Technicians reach into the wrist of a robot hand through an opening in its 2 mm plastic shell, and need a cover for it that goes on and comes off by hand, without tools. Seen from the side, the opening runs from 22.5 to 38.5 mm above the arm's flange; its lower edge is 32 mm long and its upper edge 37.3 mm, all of the difference lies at the back end, and the corners have a 2.5 mm radius. The shell is a cylinder of 33.5 mm radius up to 24 mm and narrows to 31 mm half width at 36 mm, the cover has to lie flush with it, ledges inside both ends stop it from being pushed in, and 100 a year are used in dry rooms.

The ledges stop the cover going inward, so it only needs something that stops it coming out. I give it a snap hook at the lower and the upper edge.

Each hook is an arm 1.2 mm thick that runs along the edge, which gives it length without reaching far into the wrist. Its barb catches 0.6 mm of the shell's inner edge, 10 mm from the root. That strains the arm by 1.5 × 1.2 × 0.6 / 10² = 1.1%, which PA12 takes again and again. The ramps are 30° for going in and 40° for coming out, so a fingertip closes it and a nail opens it.

The nail finds a slot of 12 × 0.6 mm at each hook, with the wall behind it thinned to half.

The plate follows the shell's double curve, 2 mm thick with a 0.3 mm gap all round. Sintering prints curve and hooks in one piece without a mould, and paint finishes it.

The part in build123d (millimetres):

```python
"""Wrist hatch."""

from bisect import bisect
from functools import cache
from math import cos, hypot, radians, sin, tan
from build123d import *

def polar(origin, length, angle):
    return (origin[0] + length * cos(radians(angle)), origin[1] + length * sin(radians(angle)))


WRIST_R = 33.5
FLANGE_H = 7.3
SHELL_ROWS = ((FLANGE_H, WRIST_R, WRIST_R, WRIST_R, 2, 2), (24, WRIST_R, WRIST_R, WRIST_R, 2, 2), (30, 32.3, 29.5, 28.5, 2.1, 2.05), (36, 31, 27.3, 24.8, 2.3, 2.15),
              (43, 31.8, 27.5, 23.5, 2.5, 2.1), (50, 36.5, 28.7, 26.5, 2.8, 2.2), (60, 45.2, 30.8, 31, 3.1, 2.4), (75, 52, 34.4, 35, 3.5, 2.6), (95, 56.2, 39, 39, 3.9, 2.6),
              (120, 59.3, 42, 40, 4.1, 2.6), (134, 60, 41.5, 40, 4.1, 2.6), (144, 59.6, 39.2, 40, 4.1, 2.6), (150, 57.8, 35.5, 39, 4.1, 2.6), (158, 50.5, 28, 36, 4.1, 2.6))
SHELL_WALL = 2
HATCH = ((-16.5, 22.5), (15.5, 22.5), (15.5, 38.5), (-21.8, 38.5))
HATCH_GAP, PRY_SLOT = 0.3, (12, 0.6)
NAIL_NOTCH = 2.2                           # behind each slot the hatch is half as thick for so far: a nail hooks there, and the barb has room to yield
HOOK_W, HOOK_L, HOOK_T, HOOK_ARM, BARB = 4, 10, 1.2, (3.2, 6.7), 0.6  # the arm lies from and to so far behind the wall
BARB_LEAD, BARB_RETURN = 30, 40            # ramps for going in and for coming out


def level(z):
    return Plane.XY.offset(z)


def side(x):
    """A plane square to X, on which a sketch has Y and Z."""
    return Plane.YZ.offset(x)


def span(x0, x1, y0, y1, radius=0):
    with BuildSketch() as sketch:
        with Locations(((x0 + x1) / 2, (y0 + y1) / 2)):
            Rectangle(abs(x1 - x0), abs(y1 - y0))
        if radius:
            fillet(sketch.vertices(), radius)
    return sketch.sketch


def outline(*corners):
    """A polygon; a corner given as ((x, y), radius) is rounded."""
    points = [c[0] if isinstance(c[0], tuple) else c for c in corners]
    if sum(a[0] * b[1] - a[1] * b[0] for a, b in zip(points, points[1:] + points[:1])) < 0:
        points.reverse()
    with BuildSketch() as sketch:
        Polygon(*points, align=None)
        for at, radius in (c for c in corners if isinstance(c[0], tuple)):
            fillet(sketch.vertices().sort_by_distance((*at, 0))[0], radius)
    return sketch.sketch


def shell_row(z):
    """The shell's sizes at height z, on curves that pass through the rows and never overshoot them."""
    rows = SHELL_ROWS
    k = min(max(bisect([r[0] for r in rows], z) - 1, 0), len(rows) - 2)

    def rate(i, column):
        return (rows[i + 1][column] - rows[i][column]) / (rows[i + 1][0] - rows[i][0])

    def slope(i, column):
        p, q = rate(max(i - 1, 0), column), rate(min(i, len(rows) - 2), column)
        return 2 * p * q / (p + q) if p * q > 0 else 0

    h = rows[k + 1][0] - rows[k][0]
    t = (z - rows[k][0]) / h
    return [(1 + 2 * t) * (1 - t) ** 2 * rows[k][c] + t * (1 - t) ** 2 * h * slope(k, c) + t * t * (3 - 2 * t) * rows[k + 1][c] + t * t * (t - 1) * h * slope(k + 1, c) for c in range(1, 6)]


def shell_section(z, wall):
    sizes, below, above = shell_row(z), shell_row(z - 1), shell_row(z + 1)
    half, back, fore = (sizes[i] - wall * hypot(1, (above[i] - below[i]) / 2) for i in range(3))
    points = []
    for k in range(32):
        c, s = polar((0, 0), 1, 90 + 360 * k / 32)
        depth, n = (back, sizes[3]) if s < 0 else (fore, sizes[4])
        r = (abs(c) ** n + abs(s) ** n) ** (-1 / n)
        points.append(Vector(half * r * c, depth * r * s, z))
    return Wire([Edge.make_spline(points, periodic=True, parameters=list(range(33)))])


@cache
def shell_form(wall=0):
    """The shell's outer form, or the room so far inside it."""
    foot, top, count = FLANGE_H - 2 - wall / 2, SHELL_ROWS[-1][0] + wall / 4, 42
    return Solid.make_loft([shell_section(foot + (top - foot) * k / count, wall) for k in range(count + 1)])


def window(corners, grow=0):
    with BuildSketch() as sketch:
        add(outline(*((corner, 2.5) for corner in corners)))
        if grow:
            offset(amount=grow)
    return sketch.sketch


def inside_wall(*bosses):
    """Bosses, cut off inside the shell's wall."""
    with BuildPart() as clipped:
        add(bosses)
        add(shell_form(SHELL_WALL / 2), mode=Mode.INTERSECT)
    return clipped.part


def hatch_hook(inner, face, way):
    """A spring arm along the hatch's edge. Its barb bears on the shells' inner edge with a ramp, so that a fingertip presses the hatch in and a nail draws it out."""
    crest, back = face + way * (HATCH_GAP + BARB), face - way * HOOK_T
    foot, top = inner - HATCH_GAP / tan(radians(BARB_RETURN)), inner + BARB / tan(radians(BARB_RETURN))
    nose, (near, far) = top + 0.4 + (HATCH_GAP + BARB) / tan(radians(BARB_LEAD)), (inner + x for x in HOOK_ARM)
    with BuildPart() as hook:
        add(inside_wall(extrude(level(face) * span(inner, far, -HOOK_L - 2.5, -HOOK_L), -way * 2 * HOOK_T, mode=Mode.PRIVATE)))
        extrude(side(-12) * window(HATCH, -HATCH_GAP), -40, mode=Mode.INTERSECT)
        extrude(level(face) * span(near, far, -HOOK_L, HOOK_W / 2), -way * HOOK_T)
        extrude(Plane.XZ * outline((foot, face), (top, crest), (top + 0.4, crest), (nose, face), (near, face), (near, back), (top, back)), HOOK_W / 2, both=True)
    return hook.part


def nail_notch(inner, face, way):
    with BuildPart() as notch:
        extrude(level(face) * span(inner - 5, inner + 5, -PRY_SLOT[0] / 2, PRY_SLOT[0] / 2), -way * NAIL_NOTCH)
        add(shell_form(SHELL_WALL / 2), mode=Mode.INTERSECT)
        extrude(level(face) * span(inner - 5, inner + 5, -PRY_SLOT[0] / 2, PRY_SLOT[0] / 2), -way * PRY_SLOT[1])
    return notch.part


@cache
def make_hatch():
    with BuildPart() as hatch:
        extrude(side(-12) * window(HATCH, -HATCH_GAP), -40)
        add(shell_form(), mode=Mode.INTERSECT)
        add(shell_form(SHELL_WALL), mode=Mode.SUBTRACT)
        for z, way in ((HATCH[0][1], -1), (HATCH[2][1], 1)):  # a snap hook at each edge, behind a slot for a nail
            inner, face = SHELL_WALL - shell_row(z)[0], z - way * HATCH_GAP
            add(nail_notch(inner, face, way), mode=Mode.SUBTRACT)
            add(hatch_hook(inner, face, way))
    return hatch.part


result = make_hatch()
```
